In the gearbox of a portable drill, this gear takes 4.5 N m from a 13-tooth pinion of module 1, profile shift +0.3, at 26.5 mm centre distance, and passes it to the shaft on which it sits. The shaft's seat is 10.025 mm in diameter and has a 3 mm key, 6 mm long, whose top stands 6.2 mm from the axis. Measured from the shoulder under the gear, the pinion's teeth reach from -0.5 to 9.5 mm, another wheel turns at -1 mm and the motor's pinion ends at 9 mm. It turns at about 1,320 rpm in grease; 3,000 a year.

Three to one is a good step for this stage, and the centre distance fixes it: 2 × 26.5 mm at module 1 leaves 40 teeth beside the pinion's 13. The profile shift is -0.3, to answer the pinion's +0.3.

A width of 8 mm keeps 1 mm to the parts above and below and lies wholly within the pinion's teeth. The tooth force is 4.5 N m / 20 mm = 225 N, or 28 N/mm² of width times module, which is light for case-hardened 16MnCr5. The blank is turned, hobbed and carburised.

The plain 10 mm bore is pressed on the seat. With 0.025 mm of interference it holds about 24 N m at a friction of 0.1, on the 7 mm between the chamfers and less the keyway's 3 mm of circumference, so the key is only a safeguard. The keyway reaches 6.35 mm from the axis, clear of the key's top, and the bore's edges are chamfered 0.5 mm for pressing.

CAD program (CadQuery, mm):

```python
"""Second wheel."""

from math import acos, cos, pi, radians, sin, tan
import cadquery as cq

EDGE = 0.5
STAGES = [(0.7, 11, 54), (1, 13, 40), (1.25, 13, 38)]
SHIFT = 0.3
BACKLASH = 0.08
WHEEL_W = 8
WHEEL_BORE = 10
WHEEL_KEY = (3, 6)


def tip_d(module, teeth, shift=0):
    return module * (teeth + 2 + 2 * shift)


def gear(module, teeth, shift=0):
    """An involute outline of 20 degrees with a tooth on +x."""
    pressure, pitch_r = radians(20), module * teeth / 2
    base, tip, root = pitch_r * cos(pressure), tip_d(module, teeth, shift) / 2, pitch_r + module * (shift - 1.25)

    def flank(r, middle, side):
        roll = acos(min(1, base / r))
        half = (pi / 2 + 2 * shift * tan(pressure) - BACKLASH / module) / teeth + tan(pressure) - pressure - tan(roll) + roll
        return r * cos(middle + side * half), r * sin(middle + side * half)

    radii = [root + (tip - root) * share for share in (0, 0.25, 0.5, 0.75, 1)]
    outline = cq.Workplane("XY").moveTo(*flank(root, 0, -1))
    for i in range(teeth):
        middle, following = 2 * pi * i / teeth, 2 * pi * (i + 1) / teeth
        gap = (middle + following) / 2
        outline = (
            outline
            .spline([flank(r, middle, -1) for r in radii[1:]], includeCurrent=True)
            .threePointArc((tip * cos(middle), tip * sin(middle)), flank(tip, middle, 1))
            .spline([flank(r, middle, 1) for r in radii[-2::-1]], includeCurrent=True)
            .threePointArc((root * cos(gap), root * sin(gap)), flank(root, following, -1))
        )
    return outline.close()


def keyway_to(bore, key):
    return bore / 2 + 0.45 * key[0]


stage = 1
width = WHEEL_W
bore = WHEEL_BORE
key = WHEEL_KEY

module, _, teeth = STAGES[stage]
keyway = cq.Workplane("XY").box(keyway_to(bore, key), key[0], width, centered=(False, True, False))

result = (
    gear(module, teeth, -SHIFT)
    .extrude(width)
    .faces(">Z").workplane(origin=(0, 0, width))
    .hole(bore)
    .edges(cq.selectors.RadiusNthSelector(0))
    .chamfer(EDGE)
    .cut(keyway)
)
```
